Each kit needs two of these, 200,000 a year, to carry the current of an AA cell's minus end through a plastic wall, normally 0.25 A and 0.75 A for moments. The rivet passes a 2.6 mm hole and clamps 1.1 mm of ABS together with a 0.5 mm metal contact, 1.6 mm in all; inside, it bears a soldered coil spring of 4.6 mm outside diameter and 0.4 mm wire that pushes with about 3.4 N. Outside, its set end has either a recess 6.2 mm across or a flat tag 5.6 mm across to lie on, and the ABS must not crack in setting.

The piece must conduct, take solder and spread when set, and C260 brass does all three. Cold heading forms head and shank from wire without waste, which counts at 200,000 a year.

- **Head:** a 4.8 x 0.5 mm flange carries the whole end coil of the spring. A button on it, 3.7 mm across and 0.6 mm high, enters the coil's 3.8 mm bore and centres it for soldering.
- **Shank:** 2.5 mm, solid through the 1.6 mm grip.
- **Tail:** tubular, with a 1.8 mm bore and so a 0.35 mm wall. It is split into six petals that fold flat. Folding thin petals takes little force, which spares the ABS, and the star is 5.2 mm across, inside both the recess and the tag.

CAD program (CadQuery, mm):

```python
"""Contact rivet."""

import cadquery as cq

FINE_LEAD = 0.15
SPRING_D = 4.6
SPRING_WIRE = 0.4
RIVET_D = 2.5
RIVET_BORE = 1.8
FLANGE_D, FLANGE_T, BUTTON_H = 4.8, 0.5, 0.6  # head of the rivet under a spring
BUTTON_D = SPRING_D - 2 * SPRING_WIRE - 0.1  # centres the spring's end coil
PETALS, PETAL_R, PETAL_W = 6, 2.6, 1
PETAL_T = (RIVET_D - RIVET_BORE) / 2
JAW_T = 0.5
FRONT_WALL = 1.4
RECESS_DEPTH = 0.3
GRIP = FRONT_WALL - RECESS_DEPTH + JAW_T
SPRING_HEAD = [(0, FLANGE_T + BUTTON_H), (BUTTON_D / 2 - FINE_LEAD, FLANGE_T + BUTTON_H), (BUTTON_D / 2, FLANGE_T + BUTTON_H - FINE_LEAD), (BUTTON_D / 2, FLANGE_T),
               (FLANGE_D / 2, FLANGE_T), (FLANGE_D / 2, 0), (RIVET_D / 2, 0)]

rivet = (
    cq.Workplane("XZ")
    .polyline([(0, -GRIP), (RIVET_BORE / 2, -GRIP), (RIVET_BORE / 2, -GRIP - PETAL_T), (RIVET_D / 2, -GRIP - PETAL_T), *reversed(SPRING_HEAD)])
    .close()
    .revolve(360, (0, 0), (0, 1))
)
petal_sketch = (
    cq.Sketch()
    .parray((RIVET_BORE / 2 + PETAL_R) / 2, 0, 360, PETALS)
    .rect(PETAL_R - RIVET_BORE / 2, PETAL_W)
    .reset()
    .vertices()
    .fillet(0.15)
    .reset()
)
petals = cq.Workplane("XY", origin=(0, 0, -GRIP)).placeSketch(petal_sketch).extrude(-PETAL_T)

result = rivet.union(petals)
```
